Our tripod legs come apart in the middle, and a spigot joins the halves. Yearly need: 9,000.

Both halves are 20 mm square tube with a 17 mm square bore and a small weld seam inside. Take the joint where they butt as datum. The spigot is fixed for good in the lower half and plugs by hand into the upper one. A bought spring latch sits inside the spigot: its 5 mm button must come out through one side, 85 mm above the datum, into a 6 mm hole in the upper tube.

The tubes' ends carry the thrust. The spigot carries 33 Nm of bending, and must stop the halves from twisting. It is coated with the lower half, 0.08 mm a face, and gets wet. People assemble it in the dark at a campsite, so it should find its own way in.

A square spigot stops the twist by its shape. Stock 16 x 16 x 1.5 mm steel tube leaves 1.0 mm of play in the bore, 0.84 mm once coated. That can be felt as a slight rattle, but it clears the inner seam.

It is 180 mm long: 110 mm plugs in and 70 mm stays in the lower half to be welded. Over 110 mm the 33 Nm becomes a couple of 300 N, and the bending stress is 33 Nm / 362 mm³ = 92 MPa, against 235 for the steel.

The nose is ground back 1 mm on each of its four sides at 30 degrees to the axis, so it slips past the mouth of the bore. A 5.5 mm hole through one wall, 155 mm from the welded end, lets the button move after coating. Otherwise the piece is simply sawn and tumbled.

The part in FreeCAD (millimetres):

```python
"""Spigot. z = 0 is its welded end, 70 mm below the joint of the two halves; z points up to the nose."""

import math

import FreeCAD as App
import Part
from FreeCAD import Vector

SPIGOT, SPIGOT_WALL, SPIGOT_R, SPIGOT_L, ENGAGE = 16, 1.5, 2, 180, 110  # stock tube; its play takes the coat and the leg's inner seam
LEAD_IN, LEAD_ANGLE = 1, 30  # a side, on the spigot's nose
BUTTON_AT = 85
SPIGOT_HOLE = 5.5
SPIGOT_BUTTON = SPIGOT_L - ENGAGE + BUTTON_AT  # from its welded end


def square_bar(side, corner, length):
    bar = Part.makeBox(side, side, length, Vector(-side / 2, -side / 2, 0))
    upright = [e for e in bar.Edges if e.BoundBox.ZLength > length / 2]
    return bar.makeFillet(corner, upright)


def square_tube(side, wall, corner, length):
    bore = side - 2 * wall
    outer = square_bar(side, corner, length)
    inner = square_bar(bore, corner - wall, length)
    return outer.cut(inner)


# a pyramid whose four sides are the lead-in faces
nose_side = SPIGOT - 2 * LEAD_IN
base_side = nose_side + 2 * SPIGOT_L * math.tan(math.radians(LEAD_ANGLE))
n, b = nose_side / 2, base_side / 2
lead_in = Part.makeWedge(-b, 0, -b, -n, -n, b, SPIGOT_L, b, n, n)  # narrows along y
lead_in.rotate(Vector(0, 0, 0), Vector(1, 0, 0), 90)  # y up to z

button_hole = Part.makeCylinder(
    SPIGOT_HOLE / 2, SPIGOT / 2, Vector(0, -SPIGOT / 2, SPIGOT_BUTTON), Vector(0, 1, 0)
)

spigot = square_tube(SPIGOT, SPIGOT_WALL, SPIGOT_R, SPIGOT_L).common(lead_in).cut(button_hole)

result = spigot
Part.show(result)
```
